Phase L1 needs a conductor from its main bar to the vertical bars of a motor control column. x runs right from the vertical bar's middle, y back from the frame's front, z up from the floor, in mm.

- Vertical bar: 6 thick, y 448 to 508, top at z 1980, hole 13.5 at y 478, z 1950.
- Main bar L1: runs along x, back face at y 320, z 2010 to 2090, hole 13.5 at x 65, z 2050. Left of x 19.5 it belongs to the fishplates.
- In the way: main bar L2 (y 420 to 430, underside z 2010), to be cleared by 14, and an insulating plate at x 20 to 30 whose lower edge is at z 1988.

It carries 800 A, and 30 kA for one second, indoors at 35 °C. Two a column make 1,000 a year.

The path has to duck under bar L2 and the insulating plate, and may rise only beyond the fishplates. I cut an L from 6 mm copper sheet and fold it once, at an inner radius of 8. The sideways step lies in the flat blank, so no second bend is needed.

One leg laps the vertical bar by 60 x 60 and runs forward between z 1920 and 1980, 30 under L2. Behind L1 it turns right, passes 8 under the plate, and rises from x 35, which is 5 past the plate. The upright laps the main bar by 60 x 70.

The strip is 60 wide all along: 800 / (60 x 6) = 2.2 A/mm², and 800 / (46.5 x 6) = 2.9 at a hole. At 30 kA the full section sees 83 A/mm² and warms by about 83² x 0.000023 / 0.00345 = 46 K in the second.

The model, in build123d:

```python
"""Riser L1. From the side of a vertical bar (middle at x = 0) to the back of a main bar. The outer phases pass under the main bars; L1 turns inward before it rises, clear of the fishplates."""

from build123d import *

BAR_T = 6
BAR_W = 60
BAR_Y = 448
MAIN_T = 10
MAIN_Z = 2050
MAIN_Y = (315, 425, 535, 645)
JOINT_Z = (1950, MAIN_Z, 1950)  # where each phase's vertical bar meets its riser
RISER_BOLT, RISER_END, JOINT_HOLE = (65, 42, 36), (95, 67, 58), 13.5  # on each main bar, from its vertical bar
CUT = Mode.SUBTRACT


def at_x(x):
    """Sketch plane with the coordinates y, z; it faces +x."""
    return Plane.YZ.offset(x)


def at_y(y):
    """Sketch plane with the coordinates x, z; it faces -y."""
    return Plane.XZ.offset(-y)


def at_z(z):
    return Plane.XY.offset(z)


def outline(points, radii=()):
    """A polygon; radii lists (corner, radius)."""
    with BuildSketch() as sketch:
        Polygon(*points, align=None)
        for corner, radius in radii:
            fillet(sketch.vertices().sort_by_distance((*corner, 0))[0], radius)
    return sketch.sketch


def strip(line, t, r=None):
    """Section of sheet t thick along a centre line, bent to the inner radius r (one thickness if left out)."""
    r, line = r or t, [Vector(p) for p in line]
    ways = [(b - a).normalized() for a, b in zip(line, line[1:])]
    left, right, radii = [], [], []
    for point, a, b in zip(line, ways[:1] + ways, ways + ways[-1:]):
        mitre = Vector(-a.Y - b.Y, a.X + b.X) * (t / 2 / (1 + a.dot(b)))
        left.append(tuple(point + mitre)[:2])
        right.append(tuple(point - mitre)[:2])
        if abs(turn := a.cross(b).Z) > 1e-6:
            radii += [(left[-1], r + t * (turn < 0)), (right[-1], r + t * (turn > 0))]
    return outline(right + left[::-1], radii)


def rounds(points, d):
    with BuildSketch() as sketch:
        with Locations(*points):
            Circle(d / 2)
    return sketch.sketch


def disc(d, at=(0, 0)):
    return rounds([at], d)


def prism(sketch, plane, start, end, mode=Mode.ADD, draft=0):
    """Extrudes a sketch from one coordinate to another along x, y or z; with draft it narrows on the way."""
    way = plane(end).origin - plane(start).origin
    faces = [plane(start) * face for face in sketch.faces()]
    faces = [face if face.normal_at().dot(way) > 0 else -face for face in faces]
    extrude(faces, amount=way.length, taper=draft, mode=mode)


def block(x0, x1, y0, y1, z0, z1, mode=Mode.ADD):
    with Locations(((x0 + x1) / 2, (y0 + y1) / 2, (z0 + z1) / 2)):
        Box(abs(x1 - x0), abs(y1 - y0), abs(z1 - z0), mode=mode)


phase = 0

face, half, z, end = MAIN_Y[phase] + MAIN_T / 2, BAR_W / 2, JOINT_Z[phase], RISER_END[phase]
near, bend = face + 3 * BAR_T, MAIN_Z if phase else z
with BuildPart() as riser:
    prism(strip([(end, face + BAR_T / 2), (BAR_T, face + BAR_T / 2), (BAR_T, max(near, BAR_Y) + BAR_W)], BAR_T, 8), at_z, bend - half, bend + half)
    if phase == 0:
        block(end - BAR_W, end, face, face + BAR_T, z, MAIN_Z + half)
    elif phase == 2:
        block(BAR_T / 2, 1.5 * BAR_T, near, near + BAR_W, z, MAIN_Z)
        block(BAR_T / 2, 1.5 * BAR_T, BAR_Y, near + BAR_W, z - half, z + half)
    prism(disc(JOINT_HOLE, (BAR_Y + half, z)), at_x, 0, 2 * BAR_T, CUT)
    prism(disc(JOINT_HOLE, (RISER_BOLT[phase], MAIN_Z)), at_y, face, face + BAR_T, CUT)

result = riser.part
```
